This part ties a cat robot's face together. Origin at the ball's centre; z runs out through the screen, 16.5° above level, and y up the face. It holds: the screen, 39x32x2 mm, back at z=35, centre x=0.75, on 2 mm foam, its 14 mm ribbon folding round the right end; a 60x26 circuit board, front at z=27.2, screws at (-24,-9.8) and (24,9.8); 3 mm infrared emitters, whose leads enter that board at (±26.5,-2.4), shielded from receivers whose leads enter at (±26.5,5.8), all leaning 25° down from z; a 6x10 laser, front at (0,23.5,28.6), dipping 27° from z; a 5.4 mm microphone boot at (0,-19.2), seat z=35.2. The visor stands on it at z=31.5, with an inner radius of 44.6. The ball's upper and lower shells, with an inner radius of 45.5, close round its rim. Four bezel bosses, 4 mm thick, end at z=27.8, (±14.4,±25.4). Upright screws join the belly 19 mm below centre, 22.4 ahead, ±5 aside, and the upper shell 21.5 above, 15 ahead, ±25 aside. Half-metre falls; 30,000 yearly.

Nearly everything here faces along z, so I make one ABS moulding with a straight pull: a 1.5 mm plate with its front at z=31.5, and pockets rising from it.

The screen's pocket has its floor at z=33.6. That leaves 1.4 mm for the 2 mm foam, which presses the screen forward against the visor. A slot at the right end lets the ribbon through. Each infrared part sits in its own sleeve, which ends 0.2 mm short of the visor's inner surface, so little light leaks across inside.

The bezel's bosses enter 4.2 mm wells and are screwed through 1.5 mm floors, which fixes the face sideways as well. The plate's back carries the upper half of the laser's seat; a separate clamp closes it.

Two feet and two arms reach back for the upright screws. Those four holes lie across the mould's pull, so they are drilled in a jig, which saves slides but adds an operation.

The part in build123d (millimetres):

```python
"""Display carrier."""

from math import cos, radians, sin, tan
from build123d import *

BALL_R = 47.5
WALL = 2
ROOM_R = BALL_R - WALL
PLAY, TAPER = 0.1, 0.6
PILOT_D = 1.6
CLEAR_D = 2.3
BOSS_D = 4.4
SEAT_T = 1.5
PILOT_DEPTH = 7.4
FACE_TILT, RIM_Z, FLAT_Z = 16.5, 31.5, 40.7
VISOR_ROOM_R = 44.6
MIC_Y = -19.2
MIC_D = 5.4
MIC_SEAT_Z = 35.2
BEZEL_SCREWS = [(x, y) for x in (-14.4, 14.4) for y in (-25.4, 25.4)]
SCREEN_W = 39
SCREEN_H = 32
SCREEN_CORNER = 4
SCREEN_Z = 35
PICTURE_W = 35.5
PICTURE_H = 30
SCREEN_X = (SCREEN_W - PICTURE_W - SCREEN_H + PICTURE_H) / 2
RIBBON_X = SCREEN_X + SCREEN_W / 2
RIBBON_W = 14
PLATE_T, POCKET_Z, BEZEL_BOSS_Z, CARRIER_W = 1.5, 33.6, 27.8, 62.4
PLATE_Z = RIM_Z - PLATE_T
TAB_X, TAB_W, TAB_Z = 23, 8, 27.5
LASER_D, LASER_L, LASER_Y, LASER_Z, LASER_DIP = 6, 10, 23.5, 28.6, 27
CLAMP_SCREWS = [(-7.2, 22.2), (7.2, 22.2)]
CLAMP_Z = 22.6
EMITTERS, RECEIVERS = [[(x, y) for x in (-26.5, 26.5)] for y in (-2.4, 5.8)]  # where their leads enter the face board
SLEEVE_W, SLEEVE_L, SLEEVE_T, SLEEVE_DROP = 4.2, 7.2, 0.9, 2.2
FACE_BOARD_Z = 27.2
FACE_BOARD_SCREWS = [(-24, -9.8), (24, 9.8)]
CHIN_SCREWS, CHIN_Z, FOOT_TOP_Y = [(-5, -22.4), (5, -22.4)], -19, -18.2
BROW_SCREWS, ARM_Z, ARM_TOP_Y = [(-25, -15), (25, -15)], 21.5, 18.2
FACE = Plane((0, 0, 0), (1, 0, 0), (0, -cos(radians(FACE_TILT)), sin(radians(FACE_TILT))))
LASER = Plane((0, LASER_Y, LASER_Z), (1, 0, 0), (0, -sin(radians(LASER_DIP)), cos(radians(LASER_DIP))))
UPRIGHT = FACE.location.inverse()
UP = (Align.CENTER, Align.CENTER, Align.MIN)
CUT, KEEP = Mode.SUBTRACT, Mode.INTERSECT


def rod(d, z0, z1, mode=Mode.ADD):
    with Locations((0, 0, min(z0, z1))):
        Cylinder(d / 2, abs(z1 - z0), align=UP, mode=mode)


def slab(w, l, z0, z1, mode=Mode.ADD):
    with Locations((0, 0, min(z0, z1))):
        Box(w, l, abs(z1 - z0), align=UP, mode=mode)


def post(d, root, tip, mode=Mode.ADD, draft=TAPER):
    """A drafted boss or cored hole, d across at its tip."""
    h = abs(tip - root)
    with Locations(Location((0, 0, root), (0 if tip > root else 180, 0, 0))):
        Cone(d / 2 + h * tan(radians(draft)), d / 2, h, align=UP, mode=mode)


def rib(w, l, root, tip, mode=Mode.ADD, draft=TAPER):
    """A drafted rib or pocket, w by l at its tip."""
    h = abs(tip - root)
    e = h * tan(radians(draft))
    with Locations(Location((0, 0, root), (90 if tip > root else -90, 0, 0))):
        Wedge(w + 2 * e, h, l + 2 * e, e, e, w + e, l + e, align=(Align.CENTER, Align.MIN, Align.CENTER), mode=mode)


def drafted(sketch, root, tip, mode=Mode.ADD, draft=TAPER):
    """An outline that lies at root, raised to tip with draft."""
    base = Plane.XY.offset(root) * sketch.face()
    extrude(base if (base.normal_at().Z > 0) == (tip > root) else -base, abs(tip - root), taper=draft, mode=mode)


def lead_in(d, mouth, way, size=0.3):
    """The chamfer at the mouth of a hole that runs up (way 1) or down (-1)."""
    post(d - 0.1, mouth, mouth + way * (size + 0.05), CUT, 45)


def pilot(mouth, way, depth=PILOT_DEPTH):
    post(PILOT_D - 2 * depth * tan(radians(TAPER)), mouth, mouth + way * depth, CUT)
    lead_in(PILOT_D, mouth, way)


def ball(r, mode=Mode.ADD):
    """A sphere with its poles on the y axis and its seam underneath, clear of a face piece's front."""
    Sphere(r, rotation=(90, 0, -90), mode=mode)


drilled = True

with BuildPart() as carrier:
    slab(CARRIER_W, 80, PLATE_Z, RIM_Z)
    with BuildPart():  # tabs that lie behind both shells' edges
        with GridLocations(2 * TAB_X, 0, 2, 1):
            slab(TAB_W, 80, TAB_Z, PLATE_Z)
        ball(ROOM_R - PLAY - PLATE_T, CUT)
    ball(ROOM_R - PLAY, KEEP)
    with BuildSketch(mode=Mode.PRIVATE) as pocket:
        with Locations((SCREEN_X, 0)):
            RectangleRounded(SCREEN_W + 3, SCREEN_H + 3, SCREEN_CORNER + 1.5)
    drafted(pocket.sketch, RIM_Z, SCREEN_Z + 1)
    with BuildSketch(Plane((SCREEN_X, 0, PLATE_Z))):
        RectangleRounded(SCREEN_W, SCREEN_H, SCREEN_CORNER)
    extrude(amount=POCKET_Z - PLATE_T - PLATE_Z, mode=CUT)
    with Locations((RIBBON_X + 0.3, 0)):  # the ribbon folds round the screen's ledge
        rib(3.6, RIBBON_W + 1, FLAT_Z, PLATE_Z, CUT)
    with Locations((0, MIC_Y)):
        post(MIC_D + 1.8, RIM_Z, MIC_SEAT_Z + 1.2)
        rod(MIC_D - PLAY, MIC_SEAT_Z, FLAT_Z, CUT)
        rib(MIC_D + 2.6, 3.2, FLAT_Z, RIM_Z, CUT)
        slab(5.6, 3.2, PLATE_Z, RIM_Z, CUT)  # passes the microphone's JST SH plug of 5 x 2.8
    with BuildSketch(Plane((SCREEN_X, 0, POCKET_Z))):
        RectangleRounded(SCREEN_W + 0.3, SCREEN_H + 0.3, SCREEN_CORNER)
    extrude(amount=3, mode=CUT)
    with BuildPart():  # sleeves up to the visor keep each emitter's light from its receiver
        for x, y in EMITTERS:
            pitch = RECEIVERS[0][1] - y
            with BuildSketch(mode=Mode.PRIVATE) as sleeve:
                with Locations((x, y + pitch / 2 - SLEEVE_DROP)):
                    SlotOverall(pitch + SLEEVE_L + 2 * SLEEVE_T + 0.2, SLEEVE_W + 2 * SLEEVE_T + 0.2, rotation=90)
            drafted(sleeve.sketch, RIM_Z, FLAT_Z)
        ball(VISOR_ROOM_R - 2 * PLAY, KEEP)
    for x, y in EMITTERS + RECEIVERS:
        with BuildSketch(Plane((x, y - SLEEVE_DROP, PLATE_Z))):
            RectangleRounded(SLEEVE_W, SLEEVE_L, 1.8)
        extrude(amount=FLAT_Z - PLATE_Z, taper=-TAPER, mode=CUT)
    with Locations(*FACE_BOARD_SCREWS, *[(-x, y) for x, y in FACE_BOARD_SCREWS]):
        rod(BOSS_D - 0.2, FACE_BOARD_Z, PLATE_Z)
    with Locations((RIBBON_X + 2.2, FACE_BOARD_SCREWS[1][1])):  # a web ties this boss to the pocket's wall
        slab(3, BOSS_D - 0.4, RIM_Z, RIM_Z + 2.8)
    with Locations(*FACE_BOARD_SCREWS):
        rod(BOSS_D - 0.2, RIM_Z, RIM_Z + 2.8)
        pilot(FACE_BOARD_Z, 1)
    with Locations(*BEZEL_SCREWS):
        post(BOSS_D + 2.2, PLATE_Z, BEZEL_BOSS_Z - SEAT_T)
        post(BOSS_D - 0.2, RIM_Z, BEZEL_BOSS_Z, CUT)
        lead_in(BOSS_D - 0.1, RIM_Z, -1)
        rod(CLEAR_D, BEZEL_BOSS_Z - SEAT_T, BEZEL_BOSS_Z, CUT)
    with BuildPart():  # the upper half of the laser's seat, aimed at the floor 0.35 m ahead
        with Locations((0, LASER_Y + 1.6)):
            rib(LASER_D + 2.6, 10.4, PLATE_Z, CLAMP_Z + SEAT_T)
        with Locations(LASER):
            rod(LASER_D, -LASER_L, 0, CUT)
            with Locations((0, PLAY - 5)):
                slab(10, 10, -LASER_L, 0, CUT)
    with BuildSketch(Plane.XY.offset(RIM_Z)):
        with Locations((0, LASER_Y - 0.7)):
            SlotOverall(4, 2.6, rotation=90)
    extrude(amount=-5, mode=CUT)
    with Locations(*CLAMP_SCREWS):
        post(BOSS_D - 0.2, PLATE_Z, CLAMP_Z + SEAT_T)
        rod(BOSS_D - 0.2, RIM_Z, RIM_Z + 1.1)
        pilot(CLAMP_Z + SEAT_T, 1)
    with BuildPart():  # feet for the two screws that tie the head to the belly
        with Locations(*[(x, FOOT_TOP_Y - 6) for x, _ in CHIN_SCREWS]):
            rib(BOSS_D - 0.2, 12, PLATE_Z, 12)
        with Locations(UPRIGHT * Pos(0, CHIN_SCREWS[0][1] + BOSS_D / 2 - 20)):
            slab(30, 40, CHIN_Z, 0, KEEP)
    with Locations(*[(x, FOOT_TOP_Y - 3.6) for x, _ in CHIN_SCREWS]):
        rib(1.6, 4.6, RIM_Z, 20.3, CUT)
    with BuildPart():  # arms for the two screws that tie the upper shell to the face
        with Locations(*[(x, ARM_TOP_Y - 4) for x, _ in BROW_SCREWS]):
            rib(5, 8, PLATE_Z, 18.4)
        with Locations(UPRIGHT):
            slab(100, 100, ARM_Z, BALL_R, KEEP)
    if drilled:  # the four upright holes lie at a slant to the mould's pull
        with Locations(*[UPRIGHT * Pos(x, y) for x, y in CHIN_SCREWS]):
            rod(PILOT_D, CHIN_Z, CHIN_Z + 8, CUT)
            lead_in(PILOT_D, CHIN_Z, 1)
        with Locations(*[UPRIGHT * Pos(x, y) for x, y in BROW_SCREWS]):
            rod(CLEAR_D + PLAY, ARM_Z, ARM_Z + 4, CUT)

result = carrier.part
```
